The chassis of a pane-lifting machine has a low floor in front and a higher deck behind. I need the piece that closes the step between them and carries load across the chassis.

Datum: x forward from the front axle, z up from the ground.
- Floor: 20 mm thick, z = 240 to 260, rear edge at x = −700, but cut away between y = ±75.
- Deck: 15 mm thick, underside at z = 325, front edge at x = −700.
- Side plates: inner faces at y = ±212.
- Two column cheeks, centred on y = ±67.5, bear on the front face at x = −700.
- Steered wheels sweep to x = −724 behind it.

A lift cylinder pushes the two cheeks down with up to 55 kN in all. Assume that this piece takes all of it to the sides. Wet site use; 150 a year.

The piece has to carry 55 kN sideways into the chassis walls within 85 mm of height. I use a plain rectangle of S355, 424 × 85 × 10 mm, laser cut and welded in.

Shear is easy: 27,500 N / (85 × 10) = 32 MPa at each end. Bending is not. Each cheek stands 144.5 mm from its side plate, so the plate on its own would see 27,500 × 144.5 / 12,040 = 330 MPa, close to yield. It therefore runs the full height and is welded under the deck, which works as its upper flange. With a 100 mm strip of deck the section has 25,500 mm³ at its lower edge, and the stress falls to 156 MPa.

At 10 mm thick its rear face lies at x = −710, 14 mm clear of the wheels. There are no holes in it.

The part in FreeCAD (millimetres):

```python
"""Step plate, drawn flat: x runs across the chassis, y is height above the ground, z runs forward from the rear face, 710 behind the front axle."""

import FreeCAD as App
import Part
from FreeCAD import Vector

SIDE_Y = 222
SIDE_T = 10
BAY_Y = SIDE_Y - SIDE_T
FLOOR_Z = 240
DECK_Z = 325

result = Part.makeBox(2 * BAY_Y, DECK_Z - FLOOR_Z, SIDE_T, Vector(-BAY_Y, FLOOR_Z, 0))
Part.show(result)
```
